We need the treat store at the top of a pet camera: at least 100 dry treats of 8 to 10 mm, up to 180 g, filled by hand and wiped clean. Datum: pan axis and table top, mm.

- Lid plug: 77.8 across, down to 204.6. Its seal wants a wall of radius 39.6 at 207.1.
- Shells: inside radius 50.4 at 210.6, the highest you may go, and 0.2 less for each mm further down. Their four bosses for 2.2 screws have seats at 206.5, 28.7 either side, 34.2 ahead and behind.
- Window at the front: 30 wide, its back 1.2 inside the shells, up to 210.6.
- Feed throat below: 38 wide, flat front 0.9 ahead of the axis, rear radius 36. Its socket, 2.5 larger at the sides and rear, has its floor at 163 and its top edge near 167. The head of a soft wiper closes its front, 3.2 ahead of the axis.
- Camera parts ahead: frame top 195.3 at 29.5 to 31.5 ahead; board top 190.4 at 22.3 ahead; a warm heat sink reaching back to 11.5 ahead, up to 181.

Nothing spilt may get past into the electronics. Quantity: 200,000 a year.

The camera takes the front of the space, so the store can't be a plain funnel. Its floor rises over the camera as a roof sloping 33°, which clears the frame by 0.4 mm and sheds treats to the rear. The sides slope 40° into the throat. That leaves about 116 cm³ below the lid's plug. Packed to 60%, it takes about 130 round treats of 10 mm, at 0.52 cm³ each.

Food-grade ABS, 2.4 mm thick, is injection moulded with one core forming every surface that treats touch. Inside corners are rounded so that no crumb lodges. The front wall of the spout stays about 8 mm from the heat sink.

The spout sits in the throat's socket with 0.3 mm of play at the sides and rear, and about 0.1 mm from the wiper's soft head in front. Its bore is 0.2 mm smaller than the throat on each side, so falling treats meet no ledge.

A 2 mm flange at the top reaches within 0.15 mm of the shells and is notched round the window; it keeps spilt crumbs out. Four sunk cups take the screw heads below the lid.

CAD program (CadQuery, mm):

```python
"""Hopper. Its flange closes the top of the body, so that nothing spilt gets past it."""

import math
import cadquery as cq

DRAFT = 1
ROOT = 1
SMALL = 2.2  # thread-forming screws
CLEAR = {SMALL: 2.5}
LAND = 3
WAIST_R, WAIST_Z = 43.7, 162
RIM_R, RIM_Z = 54.3, 215
HEIGHT = 225
WALL = 3
SLOT_W = 24
WINDOW_BACK = 4.2
WINDOW_FLANGE = 3
TOP_SCREW_R = 44.7
TOP_SCREW_ANGLE = 50
BAY_IN = 19
RUN = 0.2
THROAT_R = 36
THROAT_FRONT = -0.9
NECK_TOP = 163
COLLAR_TOP = 166.5
MOUTH_R, HOPPER_WALL, HOPPER_TOP, FLANGE_T, FLANGE_GAP, LUG_Z, SCREW_CUP = 39.7, 2.4, 210.6, 2, 0.15, 206.5, 4.8
ROOF_Z, ROOF_SLOPE, FUNNEL_SLOPE, HOPPER_BLEND = 205.2, 33, 40, 10  # the roof over the camera sheds into the funnel; holds about 130 round treats of 10 mm
STOPPER_Z = 204.6


def polar(radius, angle):
    return radius * math.cos(math.radians(angle)), radius * math.sin(math.radians(angle))


def slope(angle):
    return math.tan(math.radians(angle))


def skin_r(z):
    """The body's outer radius on its upper cone."""
    return WAIST_R + (RIM_R - WAIST_R) * (z - WAIST_Z) / (RIM_Z - WAIST_Z)


TOP_SCREWS = [polar(TOP_SCREW_R, a) for a in (-TOP_SCREW_ANGLE, 180 + TOP_SCREW_ANGLE, TOP_SCREW_ANGLE, 180 - TOP_SCREW_ANGLE)]
FLANGE_Z = HOPPER_TOP - FLANGE_T


def outline(points):
    """A polygon; a third number rounds that corner."""
    sketch = cq.Sketch().polygon([p[:2] for p in [*points, points[0]]])
    for x, y, radius in (p for p in points if len(p) == 3):
        sketch = sketch.reset().vertices(cq.NearestToPointSelector((x, y))).fillet(radius)
    return sketch.reset()


def is_sharp(edge, solid):
    """Whether the two faces at an edge meet at an angle."""
    faces = edge.ancestors(solid, "Face").Faces()
    if len(faces) != 2:
        return False
    left, right = (face.normalAt(edge.positionAt(0.5)) for face in faces)
    return math.degrees(left.getAngle(right)) > 5


def posts(places, d, z0, z1, draft=DRAFT):
    """Round posts, d across at z0 and narrowing toward z1."""
    h = abs(z1 - z0)
    post = cq.Solid.makeCone(d / 2, d / 2 - h * slope(draft), h, cq.Vector(0, 0, z0), cq.Vector(0, 0, z1 - z0))
    return cq.Workplane("XY").pushPoints(places).eachpoint(lambda loc: post.moved(loc))


def turned(points):
    """A section of (radius, height) points, revolved."""
    return cq.Workplane("XZ").placeSketch(outline(points)).revolve(360, (0, 0, 0), (0, 1, 0))


def mouth_r(z):
    return MOUTH_R - (HOPPER_TOP - z) * slope(DRAFT)


def roof_z(y, grow):
    """The roof over the camera, on the treats' side or so far under it."""
    return ROOF_Z - (y + MOUTH_R) * slope(ROOF_SLOPE) - grow / math.cos(math.radians(ROOF_SLOPE))


def hopper_body(grow, top):
    """The hopper's room, or with a wall grown on it its outside. Its spout has the throat's section, and its corners are round, so that no crumb lodges."""
    low, spout, front = NECK_TOP + 0.5, grow - RUN, THROAT_FRONT + RUN - grow
    knee = COLLAR_TOP + 2 - grow / 2
    half = [(BAY_IN + spout - 0.1, low), (BAY_IN + spout, knee, 1.5 * HOPPER_WALL - grow), (RIM_R, knee + (RIM_R - BAY_IN) * slope(FUNNEL_SLOPE)), (RIM_R, HEIGHT)]
    funnel = (
        cq.Workplane("XZ", origin=(0, RIM_R, 0))
        .placeSketch(outline(half + [(-x, *rest) for x, *rest in half[::-1]]))
        .extrude(2 * RIM_R)
    )
    bay = (  # room for the camera
        cq.Workplane("YZ", origin=(-RIM_R, 0, 0))
        .placeSketch(outline([(front - 0.3, roof_z(front - 0.3, grow), 5 - grow), (-RIM_R, roof_z(-RIM_R, grow)), (-RIM_R, low), (front, low)]))
        .extrude(2 * RIM_R)
    )
    body = (
        turned([(0, low), (THROAT_R + spout - 0.1, low), (THROAT_R + spout, knee, HOPPER_BLEND), (mouth_r(STOPPER_Z) + grow, STOPPER_Z, HOPPER_BLEND), (mouth_r(top) + grow, top), (0, top)])
        .rotate((0, 0, 0), (0, 0, 1), -90)
        .intersect(funnel)
        .cut(bay)
    )
    solid = body.val()
    return body.edges("not(<Z or >Z)").filter(lambda e: is_sharp(e, solid)).fillet((HOPPER_WALL + grow) / 2)


rim = lambda z: (skin_r(z) - WALL - FLANGE_GAP, z)
behind = lambda z: (skin_r(z) - WINDOW_BACK - FLANGE_GAP, z)

# the window's flange passes the rim here
window = (
    cq.Workplane("XY", origin=(0, -RIM_R / 2, FLANGE_Z - 1))
    .rect(SLOT_W + 2 * (WINDOW_FLANGE + FLANGE_GAP), RIM_R)
    .extrude(FLANGE_T + 2)
    .cut(turned([(0, FLANGE_Z - 1), behind(FLANGE_Z - 1), behind(HOPPER_TOP + 1), (0, HOPPER_TOP + 1)]))
)

hopper = (
    hopper_body(HOPPER_WALL, FLANGE_Z)
    .union(turned([(0, FLANGE_Z), rim(FLANGE_Z), rim(HOPPER_TOP), (0, HOPPER_TOP)]))
    .edges("%CIRCLE")
    .filter(lambda e: abs(e.Center().z - FLANGE_Z) < 0.001 and e.radius() < MOUTH_R + HOPPER_WALL)
    .fillet(ROOT)
    .union(posts(TOP_SCREWS, SCREW_CUP + 3, FLANGE_Z, LUG_Z, 2))
    .cut(window)
    .cut(hopper_body(0, HOPPER_TOP))
    .cut(posts([(0, 0)], 2 * MOUTH_R + 1.2, HOPPER_TOP, HOPPER_TOP - 1.2, 35))
)

# the screw holes taper beyond their land
hopper = (
    hopper.copyWorkplane(cq.Workplane("XY", origin=(0, 0, HOPPER_TOP)))
    .pushPoints(TOP_SCREWS)
    .cboreHole(CLEAR[SMALL], SCREW_CUP, HOPPER_TOP - LUG_Z - FLANGE_T, LAND)
    .cut(posts(TOP_SCREWS, CLEAR[SMALL], HOPPER_TOP - LAND, LUG_Z))
)

result = hopper
```
